Between a motor's rear casting and its plastic encoder cover goes a ring-shaped plate. It lets cover and plate be handled as one unit and takes the clamp of the fixing screws. It is 5.5 mm thick, since both neighbours are placed by it.

Angles run from the horizontal, anticlockwise as seen from the cover's side. The casting in front has a centring spigot, 67.84 across and 3.5 high, and four M4 threads on an 88 circle, the first at 39°. The cover behind has a lip, 76.7 across and 1 high, and four M3 threads on an 85 circle, the first at 54°. Its screws come from the front, and their heads may not stand out. The encoder passes through the middle.

Both joints must hold IP65 against oil mist at about 95 °C. Stay within an 82 mm square whose corners are cut off square to the diagonals, 98 mm apart. Only screw clamp and cable handling load it. 12,000 a year.

Screw heads that must stay tight when hot should bear on metal, so the plate is A380, die-cast and turned on both faces.

Its outline is an octagon, 81 mm across the flats, which gives the eight screws material outside the seals. The 68 mm bore slips over the spigot with 0.16 mm of play.

Each face has a step 77 mm across for an O-ring of 73 × 2 mm. The front step is 1.5 mm deep, so the ring is squeezed by a quarter. The rear step is 2.5 mm deep: the cover's lip fills 1 mm, centres the cover and presses the ring to the same 1.5 mm.

That leaves a web of 1.5 mm between the steps. It is thin, but the plate's rim outside it carries the clamp. The M3 heads sink into 6.2 mm counterbores, 3 mm deep, with 0.9 mm of wall to the seal step. Paint stays off the joint faces.

The model, in CadQuery:

```python
"""Encoder plate. Its front face is z = 0, and z runs toward the cover."""

import math
import cadquery as cq

CORE_DRAFT = 3  # on the octagon's sides, both ways from mid-thickness
STOCK = 0.5  # machining stock on castings
CLEAR = {2: 2.2, 3: 3.4, 4: 4.5}
BRACKET_AT = 94.5
FRAME = 99
BRACKET_L = 13
OCTAGON, OCTAGON_DIAGONAL = 81, 97.5
SEAT_D = 68
PLATE_PCD = 88
PLATE_TURN = 39
PLATE_AT = BRACKET_AT + BRACKET_L
COVER_AT = 113
PLATE_T = COVER_AT - PLATE_AT
COVER_RING, GLAND = (73, 2), 1.5  # an O-ring in each face of the plate, and the depth to which it is squeezed
COVER_GLAND_D = COVER_RING[0] + 2 * COVER_RING[1]
COVER_LIP_H = 1
COVER_PCD, COVER_TURN, COVER_SINK = 85, 54, (6.2, 3)  # screws from the plate into the cover


def polar(radius, angle):
    return radius * math.cos(math.radians(angle)), radius * math.sin(math.radians(angle))


def circle_of(pcd, count, turn=0):
    return [polar(pcd / 2, turn + k * 360 / count) for k in range(count)]


PLATE_SCREWS = circle_of(PLATE_PCD, 4, PLATE_TURN)
COVER_SCREWS = circle_of(COVER_PCD, 4, COVER_TURN)


def plate_casting():
    middle = PLATE_T / 2
    octagon = (
        cq.Sketch()
        .rect(OCTAGON, OCTAGON)
        .rect(OCTAGON_DIAGONAL, OCTAGON_DIAGONAL, angle=45, mode="i")
        .vertices()
        .fillet(2)
    )
    return (
        cq.Workplane("XY", origin=(0, 0, middle))
        .placeSketch(octagon)
        .extrude(middle + STOCK, taper=CORE_DRAFT)
        .mirror("XY", (0, 0, middle), union=True)
    )


PLATE_FLOOR = PLATE_T - COVER_LIP_H - GLAND

bore, seat = SEAT_D / 2, COVER_GLAND_D / 2
turned = [(FRAME, 0), (seat, 0), (seat, GLAND), (bore + 0.3, GLAND), (bore, GLAND + 0.3), (bore, PLATE_FLOOR), (seat, PLATE_FLOOR),
          (seat, PLATE_T - 0.3), (seat + 0.3, PLATE_T), (FRAME, PLATE_T)]
plate = (
    plate_casting()
    .intersect(cq.Workplane("XZ").polyline(turned).close().revolve(360, (0, 0, 0), (0, 1, 0)))
    .copyWorkplane(cq.Workplane("XY"))
    .pushPoints(PLATE_SCREWS)
    .circle(CLEAR[4] / 2)
    .cutThruAll()
    .pushPoints(COVER_SCREWS)
    .circle(CLEAR[3] / 2)
    .cutThruAll()
    .pushPoints(COVER_SCREWS)
    .circle(COVER_SINK[0] / 2)
    .cutBlind(COVER_SINK[1])
)

result = plate
```
